The lid of a benchtop centrifuge opens 55° on two hinges, each a pair of brackets on the outside of the frame's 3 mm steel rear wall with a 6 mm thick lug of the lid between them. The 7.95 mm hinge pin lies 17 mm behind the wall's face and 5.5 mm below its top edge; the pair leaves an 8 mm gap for the lug, and the lid's flat plate, whose underside stays 17 mm from the pin's axis, must swing past freely. Beside the left hinge a gas spring pushes the lid up, and that pair may have to hold about 350 N alone; the machine stands indoors, and 3,000 of them a year take 12,000 brackets.

Each bracket holds half of 350 N, or 175 N, so the wall behind it matters more than the eye. The part is a flat 6 mm S235 profile, laser cut and then welded on edge to the wall; it needs no bend.

The pull acts 17 mm off the wall and tips the bracket with 175 × 0.017 ≈ 3 N m. I therefore run the foot 90 mm down the wall. Over that length the moment is a couple of only 33 N, which 3 mm sheet takes without dishing. The profile tapers to 4 mm at the lower end, where little force is left.

The eye is rounded to about 10 mm from the pin's axis and so clears the turning lid plate by almost 7 mm. Its 8.2 mm hole leaves the pin 0.25 mm of play. Pressure on the pin is 175 / (8 × 6) = 3.6 MPa, low enough to go without a bush. The foot starts 0.5 mm below the wall's edge.

The model, in build123d:

```python
"""Hinge bracket. The origin is on the pin's axis, halfway through the thickness; x points down the wall and y away from it. The wall's face is at y = -17, its top edge at x = -5.5."""

from build123d import *

ADD = Mode.ADD
LUG_H = 17
LUG_T = 6
PIN_D = 8


def outline(points):
    """A face through corners (x, y) or (x, y, radius)."""
    face = Face(Wire.make_polygon([p[:2] for p in points]))
    face = face if face.normal_at().Z > 0 else Face(Wire.make_polygon([p[:2] for p in points[::-1]]))
    for x, y, radius in (p for p in points if len(p) > 2):
        face = face.fillet_2d(radius, [face.vertices().sort_by_distance((x, y, 0))[0]])
    return face


def pad(face, plane, start, end, mode=ADD, taper=0):
    """Extrudes a face of the plane from start to end along its normal."""
    face = plane.offset(start) * face
    return extrude(face if end > start else -face, abs(end - start), taper=taper, mode=mode)


with BuildPart() as bracket:
    pad(outline([(-5, -LUG_H), (85, -LUG_H), (85, 4 - LUG_H), (5, 10, 10), (-10, 10, 9.5), (-10, -5, 5)]), Plane.XY, -LUG_T / 2, LUG_T / 2)
    Hole(PIN_D / 2 + 0.1)

result = bracket.part
```
